Background: the upper housing of a small screw actuator. Heights are from its rear face, x offsets from the screw axis; mm.

- Rear: housing section 15.6 x 12.6, centred at x 1.5; four M1.6 screws on a 9.2 square round the axis
- Reducer 10 across, up to 13; a threaded ring M10 x 0.5, 13 to 16; two thrust bearings, 9 across, and a collar between them, 16 to 25
- Push rod's keyed head, 7.5 across, slides 16 above the bearings; position strip 20 x 2.4 x 0.5 beside it, its back at x 6.15; its lead, 0.5 thick, runs down to a board, 7 wide and 0.8 thick, that reaches height 11 with its inner face at x 5.7
- End cap at 49, four M1.6 screws on 9.4 x 7.2, centred at x 1.1
- A support window holds the full section from 18.5 to 21.5
- Above 45, a moving part leaves 15.6 x 11.2, centred on the axis
- Thrust 100 N both ways
- 500 a year

Everything inside shares one axis, so the reducer seat, ring thread and bearing seat are cut from the rear in one set-up. The bearing seat ends in a shoulder at 25 mm, which takes thrust one way. The ring takes it the other way and sets the preload.

The full section runs to 26 mm, past the support window. Above that the case narrows to a nose of 12.6 x 10.4 mm, which leaves 0.4 mm to the moving part on its tight sides. A 4 mm fillet joins the two.

The chamber is 7.6 mm across with a 5.2 mm wide groove. The groove keys the rod's head and also holds the strip. The wall outside it is 0.9 mm.

A 2 mm hole past the bearings takes the strip's lead. A set screw in one corner holds the reducer. I mill it from 6061 aluminium.

CAD program (build123d, mm):

```python
"""Front case."""

from math import hypot
from build123d import *

PITCH = {1.6: 0.35, 2: 0.4, 2.5: 0.45, 3: 0.5, 4: 0.9, 6: 0.5, 8: 0.75, 10: 0.5}  # 4: the lead thread, with the 60 degree flanks of the coarsest tap
TAP_RUN_OUT = 3  # pitches drilled beyond a blind thread
TAP_LEAD = 1.5  # pitches at a tap's tip that cut no full thread
LEAD_IN = 0.3
SMALL_LEAD_IN = 0.15
MICRO_D = 1.6
FLOOR = 5.5
CASE, CASE_RADIUS = (15.6, 12.6), 1.8
NOSE, NOSE_RADIUS, NOSE_BLEND = (12.6, 10.4), 1.5, 4
CASE_X, NOSE_X = 1.5, 1.1  # their middles, from the rod's axis
SENSOR_GAP = 1
SENSOR_LENGTH = 3
MOTOR_CASE_LENGTH = 24
COLLAR_LENGTH = 26
CAP_SPIGOT = 1
MOTOR_D = 10
MOTOR_BORE = 10.05
REDUCER_SEAT = 13
REDUCER_SET, REDUCER_SET_Z = (2, 2.5), 9.5  # the set screw in the collar's corner
CHANNEL_X, CHANNEL_WIDTH, CHANNEL_NECK, CHANNEL_DEPTH = (5.3, 8.5), 8.2, 3.2, 12.8  # the driver board's room
TIE_PATTERN = (9.2, 9.2)
CAP_PATTERN = (9.4, 7.2)
MICRO_DEPTH = 4.6
THRUST_BEARING = (4, 9, 4)
THRUST_PLAY = 0.03
SPACER_LENGTH = 3
SPACER_NOSE = (8.8, 1.4)
SPACER_TAKE_UP = 0.3  # full thread ahead of the spacer, for setting the preload
CHAMBER_LENGTH, CHAMBER_D, CHAMBER_X, KEY_WIDTH, KEY_BLEND = 24, 7.6, 6.5, 5.2, 1.6
WIRE_HOLE_X, WIRE_HOLE_D = 6.4, 2
SCREW_COLLAR = (7, 1)
SENSOR_Z = FLOOR + SENSOR_GAP
MOTOR_CASE_Z = SENSOR_Z + SENSOR_LENGTH
FRONT_CASE_Z = MOTOR_CASE_Z + MOTOR_CASE_LENGTH
SPACER_Z = FRONT_CASE_Z + REDUCER_SEAT
THRUST_Z = SPACER_Z + SPACER_LENGTH + THRUST_BEARING[2] + SCREW_COLLAR[1]  # the collar's upper face
THRUST_SEAT = THRUST_Z + THRUST_BEARING[2] - FRONT_CASE_Z
SPACER_THREAD_END = REDUCER_SEAT + SPACER_LENGTH - SPACER_NOSE[1] + SPACER_TAKE_UP + TAP_LEAD * PITCH[MOTOR_D]
THRUST_SEAT_START = SPACER_THREAD_END + 1.5 * PITCH[MOTOR_D]
FRONT_CASE_LENGTH = THRUST_SEAT + CHAMBER_LENGTH
TIE_SCREWS, CAP_SCREWS = ([(at + i * x / 2, j * y / 2) for i in (-1, 1) for j in (-1, 1)] for at, (x, y) in ((0, TIE_PATTERN), (NOSE_X, CAP_PATTERN)))
REDUCER_SET_PLACE = Pos(Z=REDUCER_SET_Z) * Rot(0, 0, 225) * Rot(0, 90, 0)  # on the front case
UP = (Align.CENTER, Align.CENTER, Align.MIN)
DOWN = (Align.CENTER, Align.CENTER, Align.MAX)


def tapped_hole(d, depth):
    Hole(d / 2, depth)
    Hole((d - PITCH[d]) / 2, depth + TAP_RUN_OUT * PITCH[d])


def seat(d, depth, lead_in=LEAD_IN):
    Hole(d / 2, depth)
    Cone(d / 2, d / 2 + lead_in, lead_in, align=DOWN, mode=Mode.SUBTRACT)


def case_section(inset=0):
    with BuildSketch() as sketch:
        with Locations((CASE_X, 0)):
            RectangleRounded(CASE[0] - 2 * inset, CASE[1] - 2 * inset, CASE_RADIUS - inset)
    return sketch.sketch


def nose_section():
    with BuildSketch() as sketch:
        with Locations((NOSE_X, 0)):
            RectangleRounded(*NOSE, NOSE_RADIUS)
    return sketch.sketch


def motor_room(bore, width=CHANNEL_WIDTH):
    """The motor's bore, and the driver board's channel beside it."""
    middle = sum(CHANNEL_X) / 2
    with BuildSketch() as sketch:
        Circle(bore / 2)
        Rectangle(middle, CHANNEL_NECK, align=(Align.MIN, Align.CENTER))
        with Locations((middle, 0)):
            SlotOverall(width, CHANNEL_X[1] - CHANNEL_X[0], rotation=90)
    return sketch.sketch


def chamber_section(play=0):
    """The rod's head slides in it, keyed by the groove that also holds the position strip."""
    width = KEY_WIDTH - play
    with BuildSketch() as sketch:
        Circle((CHAMBER_D - play) / 2)
        SlotCenterPoint((CHAMBER_X / 4, 0), (CHAMBER_X - KEY_WIDTH / 2, 0), width)
        fillet(sketch.vertices().filter_by(lambda v: abs(hypot(v.X, v.Y) - (CHAMBER_D - play) / 2) < 1e-6 and abs(v.Y) > 1), KEY_BLEND)
    return sketch.sketch


with BuildPart() as case:
    Box(2 * CASE[0], 2 * CASE[0], COLLAR_LENGTH, align=UP)
    extrude(nose_section(), FRONT_CASE_LENGTH)
    shoulder = case.faces().filter_by(Plane.XY).sort_by(Axis.Z)[1]
    fillet(shoulder.inner_wires()[0].edges(), NOSE_BLEND)
    extrude(case_section(), FRONT_CASE_LENGTH, mode=Mode.INTERSECT)
    extrude(motor_room(MOTOR_BORE), CHANNEL_DEPTH, mode=Mode.SUBTRACT)
    extrude(Pos(Z=FRONT_CASE_LENGTH) * chamber_section(), -CHAMBER_LENGTH, mode=Mode.SUBTRACT)
    with Locations(Rot(180, 0, 0)):
        seat(MOTOR_BORE, REDUCER_SEAT)
        CounterBoreHole((MOTOR_D - PITCH[MOTOR_D]) / 2, MOTOR_D / 2, SPACER_THREAD_END, THRUST_SEAT_START)
        with Locations((0, 0, -THRUST_SEAT_START)):
            seat(THRUST_BEARING[1] + THRUST_PLAY, THRUST_SEAT - THRUST_SEAT_START, SMALL_LEAD_IN)
        with Locations((WIRE_HOLE_X, 0)):
            Hole(WIRE_HOLE_D / 2, THRUST_SEAT)
        with Locations(*TIE_SCREWS):
            tapped_hole(MICRO_D, MICRO_DEPTH)
    with Locations((0, 0, FRONT_CASE_LENGTH)):
        seat(CHAMBER_D, CAP_SPIGOT, SMALL_LEAD_IN)
        with Locations(*CAP_SCREWS):
            tapped_hole(MICRO_D, MICRO_DEPTH)
    with Locations(REDUCER_SET_PLACE):
        Cylinder(REDUCER_SET[0] / 2, CASE[0], align=UP, mode=Mode.SUBTRACT)

result = case.part
```
